We need the small gear of a robot's wrist drive, turning at up to 6,600 rpm with 22 N·m at peak, in oil. It meshes with a 62-tooth, module 2 spur wheel at 83 mm centre distance for a ratio of about 3:1. Measured forward from the front face of its rear bearing (20 x 42 x 12), the wheel's teeth lie from 29 to 45 mm and a front bearing (15 x 32 x 9) from 49 to 58 mm; a 20 mm shaft seal runs from -18 to -13 mm, and a 19 mm keyed coupling grips it from -96 to -66 mm. The gear drops into a 51 mm bore. Our shop cannot grind gear teeth.

At 83 mm centres a 62-tooth wheel leaves 21 teeth for the pinion. Its tip is 46 mm, which clears the 51 mm bore. The teeth are 18 mm wide, 1 mm past the wheel's at each side, so the wheel always bears over its full width. The tooth force is 22 / 0.021 = 1,050 N, and the root stress about 1,050 / (16 × 2 × 0.33) = 100 MPa.

Gear and shaft are one piece of 16MnCr5, turned with a tailstock, hobbed and case-hardened. The flanks can only be polished, so the teeth are cut 0.1 mm thin to leave room for quench distortion.

The bearing journals, the seal's track and the coupling stub are ground after hardening. Both journals are 0.01 mm over size, to grip their inner rings. If the rear one kept that size for all 66 mm to the stub, its bearing would be forced across the seal's track and could score it. So it is only as long as the bearing is wide, 12 mm, and the 54 mm behind it are ground to 19.96 mm. The bearing's bore is at least 19.99 mm, so it passes the track with 0.03 mm to spare, and is pressed on cold over its seat alone. The seal takes a shaft down to 19.87 mm (h11). A 25 mm collar behind the teeth locates the rear bearing, and a 20 mm one in front locates the other. The stub has a seat for a 6 x 6 x 22 key.

The model, in FreeCAD:

```python
"""A4 pinion."""

import math
import FreeCAD as App
import Part
from FreeCAD import Vector

SLIP = 0.04  # off the diameter of the seal's track, so that the rear bearing passes it cold
TIGHT, JOURNAL = 0.02, 0.01  # the grip of a pressed hub, and on this stub the coupling's play; the grip of a bearing on its k5 journal
X = Vector(1, 0, 0)
Z = Vector(0, 0, 1)


class Gear:
    def __init__(self, module, teeth, start, end):
        self.module = module
        self.teeth = teeth
        self.start = start
        self.end = end

    @property
    def tip(self):
        return self.module * (self.teeth + 2)

    @property
    def backlash(self):
        return self.module * BACKLASH


class Key:
    """A DIN 6885 key on the +X side of a shaft, sunk by `sunk`, with its middle at z."""

    def __init__(self, shaft, width, sunk, length, z):
        self.shaft = shaft
        self.width = width
        self.sunk = sunk
        self.length = length
        self.z = z

    @property
    def floor(self):
        return self.shaft / 2 - self.sunk


def polar(radius, angle):
    return Vector(radius * math.cos(math.radians(angle)), radius * math.sin(math.radians(angle)), 0)


def steps(start, *runs, edge):
    """The (radius, z) line of a turned outside from runs of (diameter, up to z), with its outer corners chamfered."""
    line, z = [], start
    for k, (d, end) in enumerate(runs):
        r = d / 2
        rises = k == 0 or d - runs[k - 1][0] > 2 * edge
        falls = k == len(runs) - 1 or d - runs[k + 1][0] > 2 * edge
        line += [(r - edge, z), (r, z + edge)] if rises else [(r, z)]
        line += [(r, end - edge), (r - edge, end)] if falls else [(r, end)]
        z = end
    return line


BACKLASH = 0.05
WRIST_PINION_TEETH, WRIST_MODULE = 21, 2
NOSE_X = -436
PLATE_THICK = 25
PLATE_FRONT = NOSE_X + PLATE_THICK
GEAR_FLOOR = -362
A4_WHEEL_X, WHEEL_START, WHEEL_LENGTH = -387, 5, 21
PINION_END = -96
PINION_KEY = Key(19, 6, 3.5, 22, PINION_END + 15)
WRIST_PINION = Gear(WRIST_MODULE, WRIST_PINION_TEETH, A4_WHEEL_X - PLATE_FRONT + WHEEL_START - 1, A4_WHEEL_X - PLATE_FRONT + WHEEL_LENGTH + 1)
STUB_D = PINION_KEY.shaft - TIGHT


def pinion_runs(gear):
    """Coupling stub, seal's track, rear journal, collar, teeth, collar, front journal."""
    front = GEAR_FLOOR - PLATE_FRONT
    return [(STUB_D, PINION_END + 30), (20 - SLIP, -12), (20 + JOURNAL, 0), (25, gear.start), (gear.tip, gear.end), (20, front), (15 + JOURNAL, front + 9)]


def turned(outside):
    """A solid of revolution between a (radius, z) line and the Z axis."""
    line = [(0, outside[0][1]), *outside, (0, outside[-1][1])]
    # the half section lies on -X, so that the seam falls into a tooth gap
    points = [Vector(-r, 0, z) for r, z in line]
    half = Part.Face(Part.makePolygon(points + points[:1]))
    return half.revolve(Vector(0, 0, 0), Z, 360)


def flank(module, teeth, backlash):
    """Points (radius, degrees from the tooth's middle) up a 20 degree involute, from the root to past the tip."""
    pitch, angle = module * teeth / 2, math.radians(20)
    base, root, top = pitch * math.cos(angle), pitch - 1.25 * module, pitch + 1.1 * module
    involute = lambda a: math.tan(a) - a
    half = lambda r: math.degrees((math.pi * module / 2 - backlash) / (2 * pitch) + involute(angle) - involute(math.acos(min(base / r, 1))))
    return [(r, half(r)) for r in (root, base, (2 * base + top) / 3 + 0.2 * module, top)]


def tooth_gap(module, teeth, backlash):
    """The gap between two teeth, about +X."""
    side = [polar(r, 180 / teeth - a) for r, a in flank(module, teeth, backlash)]
    other = [Vector(p.x, -p.y, 0) for p in side]
    outer = Vector(side[3].x + module, 0, 0)
    edges = [
        Part.LineSegment(side[0], side[1]).toShape(),
        Part.Arc(side[1], side[2], side[3]).toShape(),
        Part.LineSegment(side[3], outer).toShape(),
        Part.LineSegment(outer, other[3]).toShape(),
        Part.Arc(other[3], other[2], other[1]).toShape(),
        Part.LineSegment(other[1], other[0]).toShape(),
        Part.LineSegment(other[0], side[0]).toShape(),
    ]
    return Part.Face(Part.Wire(edges))


def tooth_gaps(gear):
    """The gaps of spur teeth, the first tooth on +X."""
    gap = tooth_gap(gear.module, gear.teeth, gear.backlash)
    gap.translate(Z * gear.start)
    gap = gap.extrude(Z * (gear.end - gear.start))
    return [gap.rotated(Vector(0, 0, 0), Z, (k + 0.5) * 360 / gear.teeth) for k in range(gear.teeth)]


def key_seat(key):
    reach, r = (key.length - key.width) / 2, key.width / 2
    low, high = key.z - reach, key.z + reach
    a, b = Vector(key.floor, r, low), Vector(key.floor, r, high)
    c, d = Vector(key.floor, -r, high), Vector(key.floor, -r, low)
    outline = Part.Wire([
        Part.LineSegment(a, b).toShape(),
        Part.Arc(b, Vector(key.floor, 0, high + r), c).toShape(),
        Part.LineSegment(c, d).toShape(),
        Part.Arc(d, Vector(key.floor, 0, low - r), a).toShape(),
    ])
    return Part.Face(outline).extrude(X * (key.sunk + 0.5))


pinion = turned(steps(PINION_END, *pinion_runs(WRIST_PINION), edge=0.4))  # the track stands 0.49 above the stub, and needs its lead-in for seal and bearing
pinion = pinion.cut(tooth_gaps(WRIST_PINION))
pinion = pinion.cut(key_seat(PINION_KEY))

result = pinion.removeSplitter()
Part.show(result)
```
